A plastic hub for a centrifuge rotor cannot grip a thin motor shaft by itself. It needs a core, round which it will be moulded. Datum: the shaft's end, with depths measured down from it.

- Shaft: 2.3 mm across, with a flat 0.85 mm from the axis over its last 7 mm.
- Fixed by an M3 x 4 set screw on that flat, 3.5 mm down, which must not stick out of the core.
- The hub's neck round it is 13.2 mm across and reaches 11 mm down. A 3.2 mm hole through the neck lets in the screw and its key.
- Carries 14 W at 7,000 rpm, about 19 N mm, and a pull of 25 N along the shaft when rotors are changed.
- Must run true and be removable for cleaning.
- Yearly quantity: 30,000.

Running true at 7,000 rpm decides the process. Bore and outside are turned in one chucking, so they share an axis. Free-cutting brass C360 suits this and takes a clean M3 thread.

The bore is reamed to 2.32 mm, 0.02 mm over the shaft: it slides on by hand and hardly tilts over its 12 mm length. The outside is 10 mm, which leaves 1.6 mm of plastic in the neck. It is knurled against turning. A groove 1.5 mm wide and 0.5 mm deep fills with plastic and takes the 25 N pull.

The screw's hole is drilled and tapped across afterwards, and the reamer then goes through the bore once more to clear the burrs. With its point on the flat, the 4 mm screw ends 4.85 mm from the axis, 0.15 mm inside the surface at its middle. That is not enough: at the screw's sides the round surface lies 0.23 mm lower, and the screw may be 0.24 mm over its length, so it can stick out. The designer of the hub's assembly is therefore asked for an M3 x 3 in its place. It ends 3.85 mm from the axis, well inside all round, and still has about five turns of thread in the brass. The same tapped hole takes it; the model below draws the core without its screw. Thread runs past the axis, so the screw reaches the flat on full thread. A chamfer at the bore's lower end leads the shaft in.

The model, in build123d:

```python
"""Hub insert. z runs up from its lower end; its top, at z = 12, is level with the shaft's end. The knurl is drawn plain."""

from math import radians, tan
from build123d import *

SUB = Mode.SUBTRACT
INSERT_D = 10
INSERT_L = 12
INSERT_BORE = 2.32
INSERT_GROOVE = (9, 3.5, 1.5)  # diameter, height, width
SET_D = 3  # for an M3 x 3; an M3 x 4 can stick out
SET_Z = 8.5
SET_DRILL = 2.5
SET_DEPTHS = (6.8, 5.5)


def turned(*outline, rounds=()):
    """A body of revolution about z from (r, z) corners; rounds: (corner, radius)."""
    with BuildPart() as body:
        with BuildSketch(Plane.XZ) as section:
            Polygon(*outline, align=None)
            for corner, radius in rounds:
                fillet(section.vertices().sort_by_distance(outline[corner])[0], radius)
        revolve(axis=Axis.Z)
    return body.part


d, z, w = INSERT_GROOVE
r, bore, (drilled, tapped) = INSERT_D / 2, INSERT_BORE / 2, SET_DEPTHS
with BuildPart() as insert:
    add(turned((bore + 0.2, 0), (r - 0.3, 0), (r, 0.3), (r, z), (d / 2, z), (d / 2, z + w), (r, z + w), (r, INSERT_L), (bore, INSERT_L), (bore, 0.2)))
    with Locations(Plane((r, 0, SET_Z), z_dir=(-1, 0, 0))):
        add(turned((0, 0), (SET_D / 2, 0), (SET_D / 2, tapped), (SET_DRILL / 2, tapped), (SET_DRILL / 2, drilled), (0, drilled + SET_DRILL / 2 / tan(radians(59)))), mode=SUB)

result = insert.part
```
